Piston for a 40 mm bore air cylinder, 50 mm stroke, 10,000 a year. Datum is its front face.

- End buffers stand 77 mm apart and may squeeze by 2 mm. Behind each face lies a 23 mm pocket, 27 mm deep. A seal lip, 19 mm free, sits 3 mm in. The piston must close that lip for the last 19 mm of travel each way.
- Rod: 15.97 mm, tapering over its last 1.5 mm to 14.85 mm, its flat end at +6 mm, tapped M8. Use an M8x35 screw with a 16x1.6 mm washer, 14 N m, and a 15.5x1.5 mm O-ring.
- Running parts to carry: two lip seals 40x32x3.5, split guide ring 40x37x9.8, split magnet ring 36.5x31x5.

Loads: 1,257 N from air, 3.5 kN in an end knock, up to 1 m/s, -20 to +80 °C. Keep the moving mass low.

Seals, rod and cushion lips all need one common axis. I turn the piston and a cushion boss on each side from one bar of 6061-T6, with grooves and rod seat in one holding.

Buffer spacing less stroke gives 27 mm between faces. Each boss is 20 mm across, 0.5 mm a side over the free lip. Its length is 19 + 3 + 2 mm of taper = 24 mm, which leaves 1 mm to the pocket's floor with the buffer flat.

The lip seals sit outermost. Between them the guide ring covers the magnet in a stepped groove. The body is 39.4 mm, so the guide touches the bore first.

The rod enters through the front boss and bears on a floor at 6 mm. The washer sits inside the rear boss, on a seat level with the rear face. That leaves 21 mm to clamp and 12.4 mm of screw in the rod. At 14 N m, about 8.7 kN on the rod's 116 mm² gives 75 MPa.

The part in build123d (millimetres):

```python
"""Piston. Piston and both cushion bosses in one; its front face lies at z = 0"""

from build123d import *

BORE = 40
STROKE = 50
BODY_L = 105 + STROKE  # between the mounting faces
CAP_L = 32
BARREL_L = BODY_L - 2 * CAP_L
LEAD = 0.4  # usual lead-in chamfer
EDGE = 0.3
SPIGOT_L = 5
RING_GROOVE_W = 2
RING_GROOVE_DEPTH = 1.15  # from the sealed face
BUFFER_H = 2  # proud of the cap
PISTON_L = BARREL_L - STROKE - 2 * (SPIGOT_L + BUFFER_H)
PISTON_D = 39.4
CUP_GROOVE_D, CUP_GROOVE_W, CUP_LAND = 32, 4, 2.5  # for 40 x 32 lip seals
GUIDE_ID = 37
GUIDE_W = 9.8
MAGNET_ID = 31
MAGNET_W = 5
RING_PLAY = 0.2  # of guide ring and magnet in their grooves
ROD_SEAT_D, ROD_SEAT_Z = 16, 6  # H8, through the front boss; the rod's whole end bears on its floor
PISTON_RING_Z = 3
PISTON_HOLE_D = 8.5
WASHER_SEAT_D = 16.5  # through the rear boss
CUSHION_L = 19
CUSHION_LIP_AT = 3  # from the buffer face to the sealing lip
BOSS_D, BOSS_ROOT_R = 20, 0.5
BOSS_TAPER_L, BOSS_TIP_D = 2, 18.6
BOSS_L = CUSHION_L + CUSHION_LIP_AT + BOSS_TAPER_L


def half_section(*corners):
    """The face (radius, z) that a turned shape is revolved from."""
    with BuildSketch(Plane.XZ) as section:
        with BuildLine():
            Polyline(*corners, close=True)
        make_face()
    return section.sketch


def band(inner_d, outer_d, z, width):
    """The half section of a plain ring or groove that starts at z."""
    return half_section((inner_d / 2, z), (outer_d / 2, z), (outer_d / 2, z + width), (inner_d / 2, z + width))


def piston_grooves():
    """(root diameter, start, width) of the grooves for both seals, the guide ring and the magnet."""
    guide_w, magnet_w = GUIDE_W + RING_PLAY, MAGNET_W + RING_PLAY
    return [(CUP_GROOVE_D, CUP_LAND, CUP_GROOVE_W), (CUP_GROOVE_D, PISTON_L - CUP_LAND - CUP_GROOVE_W, CUP_GROOVE_W),
            (GUIDE_ID, (PISTON_L - guide_w) / 2, guide_w), (MAGNET_ID, (PISTON_L - magnet_w) / 2, magnet_w)]


def piston_end_profile(face, way):
    """(radius, z) of the piston's end whose face lies at that z and looks that way: from the boss's tip to the rim."""
    corners = [(BOSS_TIP_D / 2, BOSS_L), (BOSS_D / 2, BOSS_L - BOSS_TAPER_L), (BOSS_D / 2, 0), (PISTON_D / 2 - LEAD, 0), (PISTON_D / 2, -LEAD)]
    return [(r, face + way * out) for r, out in corners]


with BuildPart() as piston:
    revolve(half_section((0, -BOSS_L), *piston_end_profile(0, -1), *piston_end_profile(PISTON_L, 1)[::-1], (0, PISTON_L + BOSS_L)), Axis.Z)
    circles = piston.edges().filter_by(GeomType.CIRCLE).filter_by_position(Axis.Z, -0.01, PISTON_L + 0.01)
    fillet(circles.group_by(SortBy.RADIUS)[0], BOSS_ROOT_R)
    for root_d, start, width in piston_grooves():
        revolve(band(root_d, BORE, start, width), Axis.Z, mode=Mode.SUBTRACT)
    with Locations(Plane.YX.offset(BOSS_L)):
        Hole(PISTON_HOLE_D / 2)
        CounterSinkHole(ROD_SEAT_D / 2, ROD_SEAT_D / 2 + LEAD, BOSS_L + ROD_SEAT_Z, 90)
    with Locations(Plane.XY.offset(PISTON_L + BOSS_L)):
        CounterSinkHole(WASHER_SEAT_D / 2, WASHER_SEAT_D / 2 + EDGE, BOSS_L, 90)
    revolve(band(PISTON_HOLE_D, ROD_SEAT_D + 2 * RING_GROOVE_DEPTH, PISTON_RING_Z - RING_GROOVE_W / 2, RING_GROOVE_W),
            Axis.Z, mode=Mode.SUBTRACT)

result = piston.part
```
